Design the nose cover of a spraying drone; it keeps sun, rain and hose water off the electronics. 600 a year. Datum: centre line, amidships, level with the front frame's rim; sizes are half width, forward, up.

- Frame outside: (109, 117), (135, 88), (165, 115), (127, 156), (138, 215), (136, 254), (86, 328), (48, 358). Its rim drops from 0 at 222 forward to -18 at 256 and -30 at 336.
- M3 threads: (133.5, 124, -8) and (55, 335, -28), each side.
- A foam gasket, 5 wide and 3 thick with its top at -9, follows (84, 158), (84, 280), (44, 322) and closes across both ends. Squeeze it by a third.
- Beams and arm brackets pass the back edge from 88 outward, up to 7 high.
- Leads arch to 35 high behind 260 forward; an antenna 48 across, at 280 forward, reaches 16, and a lead crosses it at 270, 28 high.
- The tank stands at 116 forward, its corners cut at 45 degrees through (125, 96).

ASA keeps its colour and toughness in sunlight, and injection moulding gives the bosses and sealing rib in one shot. Everything is drawn upward, with 1 degree of draft on the outside.

The sides are 2.3 mm thick and the roof 2.8 mm, measured upright. The roof is faceted and falls toward the nose, where it still clears the antenna by a few millimetres.

Round the nose water is stopped twice. The edge hangs outside the frame's rim, 4 mm below it along the sides and 34 mm across the front, so rain runs off. Behind 215 forward the edge is only level with the rim, and the gasket alone keeps the electronics dry. Inside, a continuous rib, 1.4 mm at its free edge, comes down on the gasket and squeezes it from 3 to 2 mm.

Four bosses hang from the skin to the threads. Each screw head sits deep in a 7 mm well on a 2.5 mm floor, so short M3 screws do. The back edge is notched for the beams and arm brackets.

The part in CadQuery (millimetres):

```python
"""Canopy. x is half width, y forward and z up; the front frame's rim, the brief's zero level, is at z = 384."""

import math
import cadquery as cq

REAR_Z, FRONT_Z = 412, 350  # arm axes: the front arms fold under the rear ones
ROOT_X = 158
ROOT_Y = 146
ARM_ANGLE = 42
ROOT_LIFT = 2
DRAFT = 1
COVER_T = 2.2
FRAME_DROP, FRAME_H = 19, 53
FRONT_RIM = FRONT_Z - FRAME_DROP + FRAME_H
GAP_Y = 117  # the frames' faces toward the tank
EAR_BACK, EAR_HALF = -56, 28  # along and across the arm
BEAM_X = 98
BEAM_W = 20
CROSS_Y = 108
CROSS_W = 15
OUTRIGGER_END = -21
OUTRIGGER_SIDE = 22
OUTRIGGER_FLOOR = 11
OUTRIGGER_SCREW = (-33, 0)
BEAM_TOP = REAR_Z - FRAME_DROP - ROOT_LIFT
BEAM_OUT = BEAM_X + BEAM_W / 2
CANOPY_SCREWS, CANOPY_SEAT = [(55, 335), (-55, 335)], 356
WELL_D = 7
WELL_FLOOR = 2.5
CANOPY_RIM_LINE = [(215, FRONT_RIM), (256, 362), (336, 350), (362, 320)]
CANOPY_ROOF = [  # y, then x and z of the middle panel's edge, the ridge, the cheek, the shoulder and the eave
    (80, (38, 455), (60, 459), (96, 434), (126, 406), (185, 396)),
    (130, (38, 458), (61, 463), (98, 436), (128, 406), (185, 397)),
    (180, (37, 455), (62, 461), (98, 433), (128, 404), (185, 392)),
    (230, (35, 442), (57, 444), (92, 420), (122, 397), (185, 376)),
    (280, (33, 421), (51, 419), (84, 399), (112, 378), (185, 345)),
    (330, (31, 391), (46, 388), (74, 375), (100, 363), (185, 325)),
    (380, (29, 350), (42, 347), (66, 339), (90, 330), (185, 295))]
ROOF_T = 2.8  # measured upright
DRY_HALF, DRY_R, DRY_TOP = [(84, 158), (84, 280), (44, 322)], 8, 372  # a wall on the frame, a gasket and a rib in the canopy seal the electronics in
DRY_RIB = 1.4
DRY_GASKET = (5, 3)
DRY_SQUEEZE = 1
ROOT_H = 30


def tan(angle):
    return math.tan(math.radians(angle))


def both_sides(half):
    return half + [(-x, y) for x, y in reversed(half)]


def outline(points, z=0, grow=0, r=0):
    """A closed wire through corners (x, y), rounded by r and moved outward by grow."""
    if sum(a[0] * b[1] - a[1] * b[0] for a, b in zip(points, points[1:] + points[:1])) < 0:
        points = points[::-1]
    corners = []
    for a, b, c in zip(points[-1:] + points[:-1], points, points[1:] + points[:1]):
        u = cq.Vector(b[0] - a[0], b[1] - a[1], 0).normalized()
        v = cq.Vector(c[0] - b[0], c[1] - b[1], 0).normalized()
        turn = math.atan2(u.cross(v).z, u.dot(v))
        tip = cq.Vector(b[0], b[1], z) + cq.Vector(u.y + v.y, -u.x - v.x, 0) * (grow / (1 + u.dot(v)))
        if r:
            radius = max(r + grow * math.copysign(1, turn), 0.8)
            run = radius * abs(math.tan(turn / 2))
            middle = tip + (v - u).normalized() * (radius / math.cos(turn / 2) - radius)
            corners.append((tip - u * run, middle, tip + v * run))
        else:
            corners.append((tip,))
    edges = []
    for here, there in zip(corners, corners[1:] + corners[:1]):
        if len(here) == 3:
            edges.append(cq.Edge.makeThreePointArc(*here))
        edges.append(cq.Edge.makeLine(here[-1], there[0]))
    return cq.Wire.assembleEdges(edges)


def drafted(points, wide, narrow, grow=0, r=0, draft=DRAFT):
    """A prism that has its outline at height wide and tapers toward height narrow."""
    levels = sorted([(wide, grow), (narrow, grow - abs(wide - narrow) * tan(draft))])
    prism = cq.Solid.makeLoft([outline(points, z, g, r) for z, g in levels], True)
    return cq.Workplane(obj=prism)


def cone(at, d, small, large, draft=DRAFT):
    """An upright boss or core pin: d across at height small, widening toward height large."""
    height = large - small
    return cq.Workplane(obj=cq.Solid.makeCone(
        d / 2, d / 2 + height * tan(draft), height, cq.Vector(*at, small), cq.Vector(0, 0, 1)))


def pin(at, d, z0, z1):
    return cq.Workplane("XY", origin=(*at, z0)).circle(d / 2).extrude(z1 - z0)


def under(line):
    """All that lies below a rim that runs along y through (y, z)."""
    points = [(-50, line[0][1]), *line, (450, line[-1][1]), (450, 200), (-50, 200)]
    return cq.Workplane("YZ").polyline(points).close().extrude(300, both=True)


def ear(x, y):
    """A point beside the front right hinge, in plan."""
    c, s = math.cos(math.radians(ARM_ANGLE)), math.sin(math.radians(ARM_ANGLE))
    return round(ROOT_X + x * c + y * s, 3), round(ROOT_Y + x * s - y * c, 3)


EAR = [(ear(EAR_BACK, 0)[0] + (ear(EAR_BACK, 0)[1] - GAP_Y) * tan(ARM_ANGLE), GAP_Y), ear(EAR_BACK, EAR_HALF)]
CANOPY_PLAN = both_sides(EAR + [(168, 117), (168, 150), (152, 215), (143, 258), (94, 336), (52, 370)])
CROSS_IN, OUTRIGGER_NEAR = CROSS_Y - CROSS_W / 2, ear(OUTRIGGER_END, OUTRIGGER_SIDE)
OUTRIGGER = [(OUTRIGGER_NEAR[0] - (OUTRIGGER_NEAR[1] - CROSS_IN) / tan(ARM_ANGLE), CROSS_IN), OUTRIGGER_NEAR]
ROOT_TOP = FRONT_Z + ROOT_H / 2  # the front roots hang under their outriggers
POCKET_Z = ROOT_TOP + OUTRIGGER_FLOOR
DRY_PLAN = both_sides(DRY_HALF)


def dry_wall(foot, top, t, draft):
    """Runs round the electronics; t thick at its free edge."""
    half = t / 2 + abs(top - foot) * tan(draft)
    return drafted(DRY_PLAN, foot, top, half, DRY_R, draft).cut(drafted(DRY_PLAN, top, foot, -t / 2, DRY_R, draft))


def ring_notch(sx, wide, narrow):
    """Where a side beam and its outrigger pass a wall; the inner side leaves room for a weld."""
    inner = BEAM_X - BEAM_W / 2 - 2
    plan = [(inner, CROSS_IN), *OUTRIGGER, (BEAM_OUT, GAP_Y + 8), (inner, GAP_Y + 8)]
    return drafted([(sx * x, y) for x, y in plan], wide, narrow, 0.9)


CANOPY_NOTCH = (FRONT_RIM - 1, BEAM_TOP + 0.4)
CANOPY_WELLS = [(at, POCKET_Z) for at in both_sides([ear(*OUTRIGGER_SCREW)])] + [(at, CANOPY_SEAT) for at in CANOPY_SCREWS]


def screw_wells(body, wells, inside):
    """Bosses that hang from a cover's skin down to their seats, with the screw's head sunk in each."""
    for at, seat in wells:
        body = (
            body.union(cone(at, WELL_D + 4, seat, seat + 70).intersect(inside))
            .cut(cone(at, WELL_D, seat + WELL_FLOOR, seat + 70))
            .cut(pin(at, 3.4, seat - 1, seat + WELL_FLOOR + 1))
        )
    return body


def canopy_body(depth=0.0):
    """The canopy's outer shape, or what lies that share of the wall inside it."""
    rows = [
        cq.Wire.makePolygon(
            [cq.Vector(x, y, z - depth * ROOF_T) for x, z in both_sides([*half, (half[-1][0], 270)])], close=True)
        for y, *half in CANOPY_ROOF]
    sides = drafted(CANOPY_PLAN, 300 - 5 * depth, 480, (FRONT_RIM - 300) * tan(DRAFT) - depth * COVER_T, 9)
    return cq.Workplane(obj=cq.Solid.makeLoft(rows)).intersect(sides)


mid_wall = canopy_body(0.5)

canopy = canopy_body().cut(canopy_body(1)).cut(under(CANOPY_RIM_LINE))
for side in (1, -1):
    canopy = canopy.cut(ring_notch(side, *CANOPY_NOTCH))
canopy = screw_wells(canopy, CANOPY_WELLS, mid_wall)
rib = dry_wall(470, DRY_TOP + DRY_GASKET[1] - DRY_SQUEEZE, DRY_RIB, 0.52)
canopy = canopy.union(rib.intersect(mid_wall))  # presses on the gasket

result = canopy
```
